Two liquid tanks ride behind the hull of a tracked spraying robot, and I'd like you to design what they stand in. Datum: the hull's flat tail wall, its middle plane, and the lower of two rows of M6 nuts in it. The nuts sit 28 and 148 mm to each side, with the second row 30 mm higher.

Each tank is 152 mm front to back and 140 mm wide, with upright corners rounded to 50 mm. Their centres lie 83 mm behind the wall and 86 mm to each side, and their undersides 16 mm below the lower row. A foam collar 6 mm thick wraps each foot and should be squeezed to 4 mm. Separate 3 mm plates, cut to your section, close both ends. A 40 × 20 mm hollow post stands on the floor, on the middle plane and 53 mm behind the wall, its long side front to back.

Filled tanks weigh 110 N; allow double for bumps. Spilt disinfectant must run out. 60 a year.

A tray that grips both tanks by their feet and bolts flat to the wall can be one folded channel. At 60 a year it is laser cut from 3 mm 5052-H32, which bends and welds well and stands wet use, and then bent twice.

The inside is 152 + 2 × 4 = 160 mm front to back, and the channel is 320 mm long, so the end plates leave the same 4 mm for the foam. The walls are 66 mm high outside. That holds the tanks' feet and leaves room for both rows of screws in the front wall, 19 and 49 mm above the underside.

With bumps, 220 N acts 83 mm from the wall: 18 N m. Even without the end plates, the bend sees only 18 N m over 320 × 3²/6 = 480 mm³, or 38 MPa.

Two 10 mm holes lie on the middle plane: one drains the hollow post that stands over it, the other the floor behind the post. Alone, these two would leave spilt disinfectant standing in five pockets: the squeezed collars shut off the four outer corners, and together with the post they shut off the floor in front of it. So five more holes, of 8 mm, drain these, each centred 13 mm from the inner face of the front or rear wall: one in each outer corner, 8 mm from the end plate, and one on the middle plane in front of the post. There they clear both the bends and the collars' round corners. The three along the front wall leave 296 mm of floor, which would see only 41 MPa even under the bend's full 18 N m.

CAD program (build123d, mm):

```python
"""Shelf.

The origin is the middle of its underside, 83 mm behind the hull's tail wall and 19 mm below the lower row of nuts; x points to the rear and z up.
TAIL_X, SHELF_Z, TANK_X, TANK_POST_X and the screws' heights count from the robot's own origin.
"""

from build123d import *

CLEARANCE = {3: 3.4, 4: 4.5, 5: 5.5, 6: 6.6, 8: 8.4, 10: 10.5, 12: 12.5}
TAIL_X = 452
SHELF, SHELF_T, SHELF_Z = (166, 326, 66), 3, 151
SHELF_SCREWS = tuple((y, z) for y in (-148, -28, 28, 148) for z in (170, 200))
TANK_X = TAIL_X + SHELF[0] / 2
TANK_POST_X = 505
DRAIN_D = 10
POCKET_DRAIN_D, POCKET_DRAIN_WALL, POCKET_DRAIN_END = 8, 13, 8  # diameter; from the front or rear wall's inner face, and from the end plate, to the centre


def bent(plane, corners, thickness, radius=None):
    """The section of a bent sheet: one face runs through the corners, and the metal lies to its left."""
    radius = radius or thickness
    points = [Vector(c) for c in corners]
    ways = [(b - a).normalized() for a, b in zip(points, points[1:])]
    lefts = [Vector(-w.Y, w.X) for w in (ways[0], *ways, ways[-1])]
    others = [p + (a + b) * (thickness / (1 + a.dot(b))) for p, a, b in zip(points, lefts, lefts[1:])]
    to_left = [a.cross(b).Z > 0 for a, b in zip(ways, ways[1:])]
    with BuildSketch(plane) as section:
        with BuildLine():
            FilletPolyline(points, radius=[radius + thickness * left for left in to_left])
            FilletPolyline(others, radius=[radius + thickness * (not left) for left in to_left])
            Line(points[0], others[0])
            Line(points[-1], others[-1])
        make_face()
    return section.sketch


def circles(plane, spots, d):
    """Holes of one size."""
    with BuildSketch(plane) as holes:
        with Locations(*spots):
            Circle(d / 2)
    return holes.sketch


x, h = SHELF[0] / 2, SHELF[2]
with BuildPart() as shelf:
    extrude(bent(Plane.XZ, ((-x, h), (-x, 0), (x, 0), (x, h)), SHELF_T), amount=SHELF[1] / 2 - SHELF_T, both=True)
    extrude(circles(Plane.YZ.offset(-x), [(u, z - SHELF_Z) for u, z in SHELF_SCREWS], CLEARANCE[6]), amount=SHELF_T, mode=Mode.SUBTRACT)
    with Locations((0, 0), (TANK_POST_X - TANK_X, 0)):  # shelf and post drain here
        Hole(DRAIN_D / 2)
    drain_x, drain_y = x - SHELF_T - POCKET_DRAIN_WALL, SHELF[1] / 2 - SHELF_T - POCKET_DRAIN_END
    with Locations((-drain_x, 0), *((a * drain_x, b * drain_y) for a in (-1, 1) for b in (-1, 1))):  # the pockets that collars and post shut off
        Hole(POCKET_DRAIN_D / 2)

result = shelf.part
```
